Design the upper cover of a small indoor quadcopter; it also works the power switch and latches the battery. Take positions from the craft's centre on the floor, x forward. The cover sits on a frame about 75 x 30 mm at z 18, and 1.4 x 4 screws come up from z 17.3 at (26.3, ±6.2) and (-27, ±7.5). The switch key's top is at (-7.8, 0), z 20.9, and travels 0.2 mm. A battery tab 9.8 mm wide fills the tail up to x -33.6. Its tongue runs forward under the cover at z 21.9, with a barb 0.7 mm high whose square back stands at x -27.35 and must hold an 8 N pull. A pressure sensor at (6.5, -6.3), top at z 19.35, needs a 5 mm foam pad, 3 mm thick, held on it. Board pins at (-18.7, ±7.5) need holding down at z 18.4. Warm air must escape. Folded propeller blades pass above about z 25.5. The run is 200,000 a year.

A 1 mm ABS shell can be its own button spring and latch plate, so neither needs another piece.

A 0.6 mm slot frees a tongue 4 mm wide that ends in a round pad. Under the pad a 1.6 mm pin stops 0.25 mm above the key, so a 0.45 mm bend works the switch and an untouched button never presses it.

Five slots, 0.7 mm wide, let the air out at the rear. Two teeth hang from the bars between the middle slots down to z 22, so the barb catches by 0.6 mm. A sloped lead-in on each tooth guides the tongue's tip under it.

The foam sits in a well slightly smaller than the pad, which grips it without adhesive. Hollow posts press on the board round its two pins. The well and posts are cored up to the wall, to limit sink marks on the outside.

The part in build123d (millimetres):

```python
"""Top shell."""

import math
from functools import cache
from build123d import *

DRAFT = 1.0
WALL = 1.0  # ABS mouldings
SMOOTH = "smooth"  # an outline runs through such a point without a corner
BELLY = 4.2
RIM = 18
SMALL_SCREW = (1.4, 4, 2.7, 1.15, 1.1, 1.6)
SMALL_PILOT, SMALL_CLEAR = SMALL_SCREW[4:]
SHELL_WALL = 1.0
HULL = [(-37.6, 0, SMOOTH), (-37.4, 6.5, SMOOTH), (-37, 10.6), (-22, 11.6, SMOOTH), (-8, 12.4, SMOOTH), (4.9, 13.1), (8.7, 15.4),
        (20, 15.3, SMOOTH), (30.5, 15), (34, 13, SMOOTH), (37, 10.6), (37.5, 5.5, SMOOTH), (37.7, 0, SMOOTH)]
FENDERS = [(-36.9, 9.6), (-36.4, 11.7, SMOOTH), (-35.4, 12.8, SMOOTH), (-34, 13.3), (-25, 14.6, SMOOTH), (-16.3, 15.4),
           (-14, 15.3, SMOOTH), (-11, 14.4, SMOOTH), (-6, 12)]
ROOF_EDGE, CREASE = 16.5, (0.3, 0.4)  # the crease is a narrow, steep facet: across, down
ROOF = [(-39, 22.4, 7, 21.9, 16.6), (-32, 23.6, 7.1, 23.1, 17.6), (-23, 24.6, 7.2, 24.1, 18.3), (-10, 25, 7.5, 24.5, 18.6), (5, 25, 7.8, 24.5, 18.6),
        (18, 24.4, 8.1, 23.9, 18.6), (27, 23.4, 8.5, 22.9, 18.4), (33.5, 22, 9.3, 21.4, 18), (39, 20.1, 10.7, 19.5, 17.4)]
FENDER_ROOF = [(-39, 20.1, 9, 19.8, 18.3), (-28, 21.7, 9, 21.4, 18.7), (-16, 22.2, 9, 21.9, 18.8), (-5, 21.7, 9, 21.4, 18.5)]
BUTTON_X, BUTTON_R, BUTTON_PAD_R, BUTTON_SLOT = -7.8, 3.45, 2.55, 0.6
TONGUE_ROOT, TONGUE_HALF = -14.2, 2.0
VENT_X, VENT_OVAL, VENT_FIELD, VENT_GROOVE = -27.2, (3.6, 5.9), (2.2, 4.3), 0.5
VENT_SLOTS, VENT_PITCH, VENT_SLOT = 5, 1.8, 0.7
RELIEF = 0.3  # depth of the vent's groove, height of the button's pad
NOTCH_X, NOTCH_HALF, NOTCH_BEVEL = -33.3, 5.15, (22.85, 10, 45)  # bevel: its foot's height, its slope along the roof, its angle
SHELL_SCREWS = [(x, s * y) for x, y in ((26.3, 6.2), (-27, 7.5)) for s in (1, -1)]
SHELL_SCREW_SEAT, SHELL_BOSS_FOOT, BOSS_R = 17.3, 18.2, 1.5
CATCH_X, CATCH_LOW, CATCH_LONG = -27.5, 22.0, 1.3  # two teeth under the vent's middle bars, that the pack clicks behind
CATCH_LEAD = (0.9, 0.45)  # their lead-in, long and high: it leads the latch's tip under them wherever the pack lies in its play
PLUNGER_R, PLUNGER_GAP = 0.8, 0.25  # the button's pin, and its gap over the switch
BOARD_THICK = 0.8
BOARD_Z = 17.6
BOARD_TOP = BOARD_Z + BOARD_THICK
BOARD_SCREWS = [(18.7, 7.5), (18.7, -7.5)]
BOARD_PINS = [(-x, y) for x, y in BOARD_SCREWS]
PIN_D = 1.4
SWITCH_HIGH = 2.5
BAROMETER, BAROMETER_TOP = (6.5, -6.3), BOARD_TOP + 0.95  # BMP280, with its port in the lid
FOAM_D, FOAM_THICK, FOAM_SQUEEZE = 5, 3, 0.3  # dry open-cell pad: a well in the top shell grips it and holds it on the barometer's lid


def lean(height, degrees=DRAFT):
    return abs(height) * math.tan(math.radians(degrees))


def both_sides(half):
    return [*half, *((p[0], -p[1], *p[2:]) for p in reversed(half) if p[1])]


def rectangle(x0, x1, y0, y1):
    return [(x0, y0), (x1, y0), (x1, y1), (x0, y1)]


def outline(points, inset, z):
    """A closed outline at height z, drawn in by inset: lines between corners, curves through the smooth points."""
    first = next(k for k, p in enumerate(points) if len(p) == 2)
    points = points[first:] + points[:first]
    flat = [Vector(p[0], p[1], z) for p in points]
    sides = [(b - a).normalized() for a, b in zip(flat, flat[1:] + flat[:1])]
    inward = Vector(0, 0, math.copysign(1, sum(a.cross(b).Z for a, b in zip(flat, flat[1:] + flat[:1]))))
    moved = [p + inward.cross(a + b) * (inset / (1 + a.dot(b))) for p, a, b in zip(flat, sides[-1:] + sides, sides)]
    corners, edges = [k for k, p in enumerate(points) if len(p) == 2] + [len(points)], []
    for a, b in zip(corners, corners[1:]):
        run = (moved + moved[:1])[a:b + 1]
        edges.append(Edge.make_line(*run) if len(run) == 2 else Edge.make_three_point_arc(*run) if len(run) == 3 else Edge.make_spline(run))
    return Wire(edges)


def prism(points, z0, z1, draft=DRAFT, inset=0.0):
    """The outline from z0 to z1, narrowing toward z1 by the draft."""
    foot, head = Face(outline(points, inset, z0)), Face(outline(points, inset + lean(z1 - z0, draft), z1))
    with BuildPart() as feature:
        if draft:
            loft([foot, head], ruled=True)
        else:
            extrude(foot, z1 - z0, dir=(0, 0, 1))
    return feature.solid()


def post(x, y, radius, z0, z1, draft=DRAFT):
    """A round boss, pin or hole from z0 to z1, narrowing toward z1."""
    base = Plane((x, y, z0), x_dir=(1, 0, 0), z_dir=(0, 0, z1 - z0))
    if not draft:
        return Solid.make_cylinder(radius, abs(z1 - z0), base)
    return Solid.make_cone(radius, radius - lean(z1 - z0, draft), abs(z1 - z0), base)


def lead_in(x, y, radius, z, way, size=0.25):
    """The chamfer at the mouth of a hole that runs from z up (way 1) or down (-1)."""
    return post(x, y, radius + size, z, z + way * (size + 0.1), 45)


def roof(rows, depth=0.0):
    """All that lies under a crowned centre panel and its two shoulders, depth below their surface."""
    sections = []
    for x, crown, crease_y, crease_z, edge_z in rows:
        crease, edge = Vector(x, crease_y - 0.25 * depth, crease_z - 1.02 * depth), Vector(x, ROOF_EDGE, edge_z - 1.25 * depth)
        shoulder = crease + Vector(0, CREASE[0], -CREASE[1])
        left = [crease, shoulder, (shoulder + edge) / 2 + Vector(0, 0, 0.9), edge, Vector(x, ROOF_EDGE, BELLY)]
        right = [Vector(x, -p.Y, p.Z) for p in left]
        sections.append(Wire([Edge.make_bezier(right[0], (x, 0, 2 * crown - crease_z - depth), left[0]), Edge.make_line(*left[:2]),
                              Edge.make_bezier(*left[1:4]), Edge.make_line(*left[3:]), Edge.make_line(left[4], right[4]),
                              Edge.make_line(right[4], right[3]), Edge.make_bezier(*right[3:0:-1]), Edge.make_line(right[1], right[0])]))
    return Solid.make_loft(sections)


@cache
def canopy(depth=0.0):
    """Hull and rear fenders as one solid, depth under their skin."""
    foot = RIM - (1 if depth else 0)
    with BuildPart() as skin:
        for plan, rows in ((HULL, ROOF), (FENDERS, FENDER_ROOF)):
            add(prism(both_sides(plan), foot, 27, 1.5, depth).intersect(roof(rows, depth)).solids())
    return skin.part


def tab_notch():
    plan, (foot, slope, angle) = rectangle(-40, NOTCH_X, -NOTCH_HALF, NOTCH_HALF), NOTCH_BEVEL
    with BuildPart() as notch:
        add(prism(plan, RIM - 1, 26, -2.5))
        add(prism(plan, foot - 0.3, foot + 2, -angle).rotate(Axis((NOTCH_X, 0, foot), (0, 1, 0)), -slope))
    return notch.part


@cache
def make_top_shell():
    plunger_foot, well_r = BOARD_TOP + SWITCH_HIGH + PLUNGER_GAP, (FOAM_D - FOAM_SQUEEZE) / 2
    with BuildPart() as inside:
        add([post(x, y, BOSS_R, SHELL_BOSS_FOOT, 26, -DRAFT) for x, y in SHELL_SCREWS])
        add([post(x, y, PIN_D / 2 + 0.1 + WALL, BOARD_TOP, 26, -DRAFT) for x, y in BOARD_PINS])  # hold the board's tail down
        add(post(BUTTON_X, 0, PLUNGER_R, plunger_foot, 26, -DRAFT))
        with BuildSketch(Plane.XZ):  # the pack's catch; the vent's slots part it
            rear, spread = CATCH_X - CATCH_LONG, lean(26 - CATCH_LOW)
            Polygon((rear + CATCH_LEAD[0], CATCH_LOW), (CATCH_X, CATCH_LOW), (CATCH_X + spread, 26), (rear - spread, 26), (rear, CATCH_LOW + CATCH_LEAD[1]),
                    align=None)
        extrude(amount=VENT_PITCH, both=True)
        add(post(*BAROMETER, well_r + 0.9, BAROMETER_TOP + 0.2, 26, -0.6))  # the foam's well; air reaches the foam under its rim
        add(roof(ROOF, SHELL_WALL / 2), mode=Mode.INTERSECT)
    with BuildPart() as cores:  # the hold-down posts and the well are hollow up to the wall
        add([post(x, y, PIN_D / 2 + 0.1, BOARD_TOP, 26, 0.6) for x, y in BOARD_PINS])
        add([post(*BAROMETER, well_r, BAROMETER_TOP, 26, 0.6), lead_in(*BAROMETER, well_r, BAROMETER_TOP + 0.2, 1)])
        seat = rectangle(-FOAM_D, FOAM_D, -0.45, 0.45)
        add(prism(seat, BAROMETER_TOP + FOAM_THICK - FOAM_SQUEEZE, 26, -DRAFT).translate((*BAROMETER, 0)), mode=Mode.SUBTRACT)
        add(roof(ROOF, SHELL_WALL + 0.05), mode=Mode.INTERSECT)
    with BuildPart() as pad:
        add(post(BUTTON_X, 0, BUTTON_PAD_R + 0.3, 24.5, 26, 25))
        add(roof(ROOF, -RELIEF), mode=Mode.INTERSECT)
    with BuildPart() as groove:
        with BuildSketch(Plane.XY.offset(22)), Locations((VENT_X, 0)):
            Ellipse(*VENT_OVAL)
            Ellipse(*(r - VENT_GROOVE for r in VENT_OVAL), mode=Mode.SUBTRACT)
        extrude(amount=4)
        add(roof(ROOF, RELIEF), mode=Mode.SUBTRACT)
    with BuildPart() as shell:
        add(canopy())
        add(canopy(SHELL_WALL), mode=Mode.SUBTRACT)
        add([*inside.solids(), *pad.solids()])
        add([groove.part, tab_notch()], mode=Mode.SUBTRACT)
        with BuildSketch(Plane.XY.offset(22)):  # the slot that frees the button's tongue
            for grow, mode in ((BUTTON_SLOT, Mode.ADD), (0, Mode.SUBTRACT)):
                with Locations((BUTTON_X, 0)):
                    Circle(BUTTON_R + grow, mode=mode)
                    Rectangle(BUTTON_X - TONGUE_ROOT, 2 * (TONGUE_HALF + grow), align=(Align.MAX, Align.CENTER), mode=mode)
        extrude(amount=4, mode=Mode.SUBTRACT)
        with BuildSketch(Plane.XY.offset(CATCH_LOW - 1)), Locations((VENT_X, 0)):
            with GridLocations(0, VENT_PITCH, 1, VENT_SLOTS):
                Rectangle(2 * VENT_OVAL[0], VENT_SLOT)
            Ellipse(*VENT_FIELD, mode=Mode.INTERSECT)
        extrude(amount=5, mode=Mode.SUBTRACT)
        for x, y in SHELL_SCREWS:
            add([post(x, y, SMALL_PILOT / 2, SHELL_BOSS_FOOT, SHELL_SCREW_SEAT + SMALL_SCREW[1] + 0.6, 0),
                 lead_in(x, y, SMALL_PILOT / 2, SHELL_BOSS_FOOT, 1)], mode=Mode.SUBTRACT)
        add(cores.solids(), mode=Mode.SUBTRACT)
    return shell.part


result = make_top_shell()
```
